Two C cells stand side by side in a toy's battery bay. At the upper end each cell needs its own spring contact, which passes up to 1.4 A to a soldered wire. That makes 200,000 contacts a year.

Measure from the corner where the bay's back wall meets its end wall. The cell's axis is 16.9 mm off the back wall, and its end face stands 2.2 mm from the end wall. The back wall is 1.6 mm of ABS. It has a hole for a 2 mm rivet 6 mm from the corner, and a slot 2.4 mm wide from 10.5 to 12 mm. The wire is soldered behind the wall, and soldering must not loosen anything clamped on the plastic.

Press on the cell with 2 to 4 N. Cells are pushed straight in toward the back wall, by children too, and must not catch.

The contact has to be a spring and a conductor in one, so it is phosphor bronze strip, 0.4 mm thick and 8 mm wide, nickel-plated. At this volume it is blanked and formed on a multi-slide.

A 10 mm foot lies on the back wall under the rivet. From it a blade of 15.5 mm rises along the end wall and leans toward the cell, with its crest on the cell's axis. On a rigid root its stiffness would be 3 × 110,000 × 0.0427 / 15.5³ = 3.8 N/mm, or 0.26 mm/N. But the bend at the root, 1.7 mm long, and the 3 mm of foot between bend and rivet head give as well. At a lever of about 16.5 mm they add 16.5² × (1.7 + 3 / 4) / (110,000 × 0.0427) = 0.14 mm/N, which leaves about 2.5 N/mm. The shape is the one with a cell in place; formed to stand about 1.2 mm further in when free, it presses with 3 N. Its tip is then about 1.9 mm from the end wall, still clear of the cell's end face at 2.2 mm. That force is to be tested.

Beyond the crest, 2 mm of strip turns back at 45 degrees and leads the cell in.

A tail 2.2 mm wide passes through the slot and stands about 4 mm out behind the wall. The wire is soldered to the tail itself, so no current crosses the riveted joint. In its slot the tail also stops the foot turning on its single rivet.

The part in CadQuery (millimetres):

```python
"""Cell contact."""

import math
import cadquery as cq

RIVET_HOLE_D = 2.1
BAY_FLOOR = 6.8
CELL_X = 23.7
CONTACT_T, CONTACT_R, CONTACT_WIDTH, CONTACT_FOOT, CONTACT_RIVET = 0.4, 0.8, 8, 10, 6
CONTACT_LEAN = 6.5
CONTACT_LEAD = 45
CONTACT_TIP = 2
TAIL_WIDTH, TAIL_NECK, TAIL_LENGTH = 2.2, 0.6, 5  # a contact's own solder tail, which goes through a slot and keeps it from turning


def polar(radius, degrees, centre=(0, 0)):
    return centre[0] + radius * math.cos(math.radians(degrees)), centre[1] + radius * math.sin(math.radians(degrees))


def contact(y):
    """Its foot lies on z = 0 and its back at x = 0; the cell is toward -x."""
    outer, lean = CONTACT_R + CONTACT_T, math.radians(CONTACT_LEAN)
    blade = (CELL_X - BAY_FLOOR - outer * (1 + 2 * math.sin(lean))) / math.cos(lean)

    # centres of the bends at the foot and at the crest
    heel = (-outer, outer)
    crest = polar(blade, 90 + CONTACT_LEAN, polar(outer + CONTACT_R, CONTACT_LEAN, heel))
    heel_mid = (CONTACT_LEAN - 90) / 2
    crest_start, crest_end = 180 + CONTACT_LEAN, 180 - CONTACT_LEAD
    crest_mid = (crest_start + crest_end) / 2
    lead_in = 90 - CONTACT_LEAD

    strip = (
        cq.Workplane("XZ", origin=(0, y + CONTACT_WIDTH / 2, 0))
        .moveTo(-CONTACT_FOOT, 0)
        .lineTo(heel[0], 0)
        .threePointArc(polar(outer, heel_mid, heel), polar(outer, CONTACT_LEAN, heel))
        .lineTo(*polar(CONTACT_R, crest_start, crest))
        .threePointArc(polar(CONTACT_R, crest_mid, crest), polar(CONTACT_R, crest_end, crest))
        .lineTo(*polar(CONTACT_TIP, lead_in, polar(CONTACT_R, crest_end, crest)))
        .lineTo(*polar(CONTACT_TIP, lead_in, polar(outer, crest_end, crest)))
        .lineTo(*polar(outer, crest_end, crest))
        .threePointArc(polar(outer, crest_mid, crest), polar(outer, crest_start, crest))
        .lineTo(*polar(CONTACT_R, CONTACT_LEAN, heel))
        .threePointArc(polar(CONTACT_R, heel_mid, heel), (heel[0], CONTACT_T))
        .lineTo(-CONTACT_FOOT, CONTACT_T)
        .close()
        .extrude(CONTACT_WIDTH)
    )
    rivet_hole = cq.Workplane("XY", origin=(-CONTACT_RIVET, y, 0)).circle(RIVET_HOLE_D / 2).extrude(1)
    return strip.cut(rivet_hole)


def solder_tail(foot, thickness):
    """Bent down from the end of a contact's foot."""
    outer = CONTACT_R + thickness
    bend = (-foot - TAIL_NECK, -CONTACT_R)
    return (
        cq.Workplane("XZ", origin=(0, TAIL_WIDTH / 2, 0))
        .moveTo(-foot, 0)
        .lineTo(bend[0], 0)
        .threePointArc(polar(CONTACT_R, 135, bend), (bend[0] - CONTACT_R, bend[1]))
        .vLine(-TAIL_LENGTH)
        .hLine(-thickness)
        .vLine(TAIL_LENGTH)
        .threePointArc(polar(outer, 135, bend), (bend[0], thickness))
        .lineTo(-foot, thickness)
        .close()
        .extrude(TAIL_WIDTH)
    )


result = contact(0).union(solder_tail(CONTACT_FOOT, CONTACT_T))
```
